A cloth ink pad, 0.5 mm thick, is stretched round a small printing drum. Its leading hem has to hang on the drum so that a user can fit it and take it off by hand. The hem has two buttonholes, each for a tongue 20 mm wide, centred 21 mm either side of the drum's mid-length. The place for this part is a flat brass lip, 0.46 mm thick. Measured from the drum's centre plane, the lip is flat from 26.3 mm, beside the drum's opening, to 36 mm, where it curves away to the printing face. Rivet heads start 47 mm either side of mid-length. Printing pulls the pad away from the opening with up to 11 N. The part sits in oil-based ink. 12,000 a year.

Two fingers, 20 mm wide and centred 21 mm either side of the middle, enter the buttonholes. They point towards the opening, so the pull draws the hem against their roots and can't slip it off. Each finger steps up 2 mm, which leaves room under it for a folded hem of 1 mm.

A base strip 3 mm wide and 86 mm long joins them and is soldered to the lip. It stops 4 mm short of the rivet heads. From the strip's back edge to the fingertips the hook measures 8.5 mm, inside the lip's 9.7 mm of flat.

The pull is 5.5 N a finger. Acting some 2.2 mm above the lip, it bends the 20 x 0.46 mm section with 12 N mm, or 17 MPa.

Brass of 0.46 mm matches the lip and doesn't rust in use. The hook is cropped across a strip and its fingers are stepped in the same stroke. Tinning makes the soldering quick.

The part in CadQuery (millimetres):

```python
"""Pad hook.

X runs towards the drum's opening from the base strip's back edge, which lies 35.5 mm from the drum's centre plane.
Y runs along the drum from its mid-length, and Z rises from the lip's outer face.
"""

from math import radians, tan
import cadquery as cq

STEP_ANGLE = 60
HOOK_BAR_L = 86
HOOK_BAR_T = 0.46
HOOK_BASE_W = 3
HOOK_BAR_W = 8.5
FINGER_W, FINGER_Y, FINGER_RISE, FINGER_STEP_X, FINGER_BEND_R = 20, 21, 2, 4.8, 0.5  # the radius is for the insides of the bends, and for the corners at the fingers' roots and tips
NEAR, FAR = -1, 1
SIDES = (NEAR, FAR)


def stepped_path(start, end, step_x, rise, t):
    """The middle line of a strip that lies on z = 0 and steps up at step_x."""
    run = rise / 2 / tan(radians(STEP_ANGLE))
    return [(start, t / 2), (step_x - run, t / 2), (step_x + run, rise + t / 2), (end, rise + t / 2)]


HOOK_PATH = stepped_path(0, HOOK_BAR_W, FINGER_STEP_X, FINGER_RISE, HOOK_BAR_T)


def bent_sheet(path, t, bend_r, length):
    """Sheet that is bent up and back level along a middle line."""
    (x0, z0), (x1, z1), (x2, z2), (x3, z3) = path
    h = t / 2
    mitre = h * tan(radians(STEP_ANGLE / 2))
    low_1, low_2 = (x1 + mitre, z1 - h), (x2 + mitre, z2 - h)
    top_1, top_2 = (x1 - mitre, z1 + h), (x2 - mitre, z2 + h)
    sheet = (
        cq.Workplane("XZ")
        .polyline([(x0, z0 - h), low_1, low_2, (x3, z3 - h), (x3, z3 + h), top_2, top_1, (x0, z0 + h)])
        .close()
        .extrude(length / 2, both=True)
    )
    for (x, z), r in ((top_1, bend_r), (low_2, bend_r), (low_1, bend_r + t), (top_2, bend_r + t)):
        sheet = sheet.edges("|Y").edges(cq.selectors.NearestToPointSelector((x, 0, z))).fillet(r)
    return sheet


def hook_outline(reach, height):
    """A bar with two fingers, on which the pad hangs by the buttonholes in its hem."""
    return (
        cq.Workplane("XY")
        .rect(HOOK_BASE_W, HOOK_BAR_L, centered=(False, True))
        .extrude(height)
        .pushPoints([(0, side * FINGER_Y) for side in SIDES])
        .rect(reach, FINGER_W, centered=(False, True))
        .extrude(height)
        .edges("|Z")
        .filter(lambda e: e.Center().x > 1e-3 and abs(e.Center().y) < FINGER_Y + FINGER_W)
        .fillet(FINGER_BEND_R)
    )


hook = bent_sheet(HOOK_PATH, HOOK_BAR_T, FINGER_BEND_R, HOOK_BAR_L).intersect(
    hook_outline(HOOK_BAR_W, 2 * FINGER_RISE)
)

result = hook
```
